- Shuts in the 220 V switchgear at the back of a fruit peeler's column. Only a technician opens it.
- Datum: y from the machine's centreline, z up from the deck; all faces it closes on are flush.
- Opening: y = −2 to 170, z = 0 to 636.
- Faces round it: a lip from y = −46 to −2, another from 170 to 191, the base's rear below z = 0, and the top plate's edge from z = 636 to 640.
- M5 threads at y = −13 and 180, each at z = 40, 295 and 596.
- Foam strip, 20 wide and 3 thick, runs between cover and faces; 2 mm rings at the screws limit its squeeze.
- A second cover begins at y = −26 and comes off daily on its own.
- Splashed with juice and wash water; 200 a year.

A flat sheet is enough, because the faces are flush and the foam does the sealing. It is 304, laser cut and passivated, with no bends. It is 4 mm thick, because 2 mm would be too thin, as shown below.

It measures 215 x 660 mm. That runs from y = −24, 2 mm short of the neighbouring cover so that either comes off alone, to y = 191, where the flat of the far lip ends. It hangs 20 mm below the deck so that a full width of foam lies on the base's rear, and it ends level with the top plate.

Six screws hold it, 11 mm in from the long edges. The rings stop it 2 mm from the faces, which squeezes the foam at the screws by a third however hard they are turned. Between the screws only the sheet's own stiffness holds that squeeze, and a 2 mm sheet would not be stiff enough. Closed-cell foam pushes back with about 40 kPa, or 1.6 N per mm of height on the two long edges together. Over the 301 mm between the upper screws a steady push of that size would bow a 2 mm sheet by 2.6 mm. The foam would slacken as the sheet gave, so the bow would end at about 0.9 mm. That would leave some 0.1 mm of the 1 mm of squeeze, too little to seal, so water could get in to the switchgear. The 4 mm sheet is eight times as stiff and bows by 0.3 mm, which leaves 0.7 mm of squeeze. It brings the cover to 4.5 kg. The holes are 6.6 mm for M5 screws. That gives 0.8 mm of play each way for threads that sit in a welded column.

The part in CadQuery (millimetres):

```python
"""Rear cover, lying flat: x is the brief's y, y is its z, and z runs in toward the column.

deck_z, top_z and lip_zs are heights above the floor.
"""

import cadquery as cq

sheet = 4  # 2 would bow between the screws and let the foam go slack
deck_z = 365
top_z = 1005
lip_y = 180
lip_zs = (405, 660, 961)
cover_margin = 11
foam_w = 20
dry_lip_y = -13
CLEAR = {4: 4.5, 5: 5.5, 6: 6.6, 8: 9, 10: 11, 12: 13.5}
lip_holes = [(y, z) for y in (lip_y, dry_lip_y) for z in lip_zs]
cover_h = top_z - deck_z + foam_w  # the covers lap over the base
fixings = lip_holes
hole_d = CLEAR[6]

ys = [y for y, _ in fixings]
result = (
    cq.Workplane("XY", origin=(min(ys) - cover_margin, -foam_w, 0))
    .box(max(ys) - min(ys) + 2 * cover_margin, cover_h, sheet, centered=False)
    .edges("|Z")
    .fillet(3)
    .cut(
        cq.Workplane("XY")
        .pushPoints([(y, z - deck_z) for y, z in fixings])
        .circle(hole_d / 2)
        .extrude(sheet)
    )
)
```
